Needed: the shaft that takes a reducer's output out through a hollow robot joint to the link outside. There are two joints in each robot, so 80 a year.

Datum: joint axis, z = 0 at the face of the reducer's cup, minus z toward the link.

- Cup: bore 16 mm, seat 32 mm across, eight M5 screws on a 24 mm circle, reaching 7 mm into the shaft.
- Passage: a fixed bore of 33 mm from z = −1 to −48.5.
- Link: face at z = −51, 70 mm across, bore 52 mm, eight M3 threads on a 58 mm circle.
- A 4 mm encoder rod is bonded in on the axis and turns with the shaft.
- A snap-in cap closes the outer end: bore 26 mm, undercut 26.8 mm from 3 to 5 mm deep.
- Peak torque 120 N·m.
- Keep it light; it rides on the arm.

The 33 mm passage sets the diameter: 32 mm, with 0.5 mm of air all round. Torque wants material at the outside, so the shaft is a tube with a 26 mm bore, turned from 7075. At 120 N·m its shear stress is 120,000 / 3,630 mm³ = 33 MPa.

The inner end stays solid for 13 mm. It takes the eight M5 threads, each loaded with 120 / 0.012 / 8 = 1.25 kN, and a 4 mm hole that gives the encoder rod 17 mm of bond. A 15.95 mm spigot centres the cup.

At the outer end a flange, 70 × 3 mm, covers the link's face, and a 51.95 mm step centres it. Its eight countersunk M3 screws are the weak point. At peak each carries 517 N, about 100 MPa in shear, once friction gives way. Dowels would be better if the peak comes often.

The part in build123d (millimetres):

```python
"""Output shaft. Each z here is the brief's less 8: the cup's face is at z = -8, the link's at z = -59."""

import math
from build123d import *

EYE_D = 70
EYE_FACES = (-59, -14)
EYE_PCD = 58
FLEX_Z = -8
FLEX_PCD = 24
PITCHES = {2: 0.4, 2.5: 0.45, 3: 0.5, 4: 0.7, 5: 0.8, 6: 1, 8: 1.25}
CLEAR = {2: 2.4, 2.5: 2.9, 3: 3.4, 4: 4.5, 5: 5.5, 6: 6.6}
X, Y, Z = Vector(1, 0, 0), Vector(0, 1, 0), Vector(0, 0, 1)
DOWN = (Align.CENTER, Align.CENTER, Align.MAX)
CUT = Mode.SUBTRACT


def polar(r, angle):
    return r * math.cos(math.radians(angle)), r * math.sin(math.radians(angle))


def circle_of(pcd, count, z, start=0):
    return [(*polar(pcd / 2, start + 360 * k / count), z) for k in range(count)]


def facing(spot, way):
    """A place at spot whose z points along way."""
    way = Vector(way).normalized()
    return Plane(spot, x_dir=(X if abs(way.X) < 0.9 else Y).cross(way).cross(way) * -1, z_dir=way).location


def turned(*outline, mode=Mode.ADD):
    """Revolves an outline of (diameter, z) about z; a third number chamfers that corner."""
    spots, points = [Vector(c[0] / 2, c[1]) for c in outline], []
    for k, c in enumerate(outline):
        beside = (spots[k - 1], spots[(k + 1) % len(spots)])
        points += [spots[k] + (b - spots[k]).normalized() * c[2] for b in beside] if len(c) > 2 else [spots[k]]
    revolve(Face(Wire.make_polygon([(p.X, 0, p.Y) for p in points])), Axis.Z, mode=mode)


def drill(spots, way, d, depth, lead_in=0.0):
    """Holes in a face that looks along way."""
    with Locations(*(facing(p, way) for p in spots)):
        Cylinder(d / 2, depth, align=DOWN, mode=CUT)
        if lead_in:
            Cone(d / 2, d / 2 + lead_in, lead_in, align=DOWN, mode=CUT)


def tap(spots, way, m, depth, blind=True):
    drill(spots, way, m, depth)
    if blind:
        drill(spots, way, round(m - PITCHES[m], 2), depth + 3 * PITCHES[m])


def countersink(spots, way, m, depth):
    drill(spots, way, CLEAR[m], depth, (2.24 * m - CLEAR[m]) / 2)


face = EYE_FACES[0]
with BuildPart() as shaft:
    turned((4, FLEX_Z + 4), (15.95, FLEX_Z + 4, 0.5), (15.95, FLEX_Z), (32, FLEX_Z, 0.5), (32, face + 2), (51.95, face + 2, 0.5), (51.95, face), (EYE_D, face), (EYE_D, face - 3, 0.4),
           (26, face - 3, 0.5), (26, face), (26.8, face), (26.8, face + 2), (26, face + 2), (26, FLEX_Z - 13), (4, FLEX_Z - 13))
    countersink(circle_of(EYE_PCD, 8, face - 3, 22.5), -Z, 3, 3)
    tap(circle_of(FLEX_PCD, 8, FLEX_Z), Z, 5, 8.5)

result = shaft.part
```
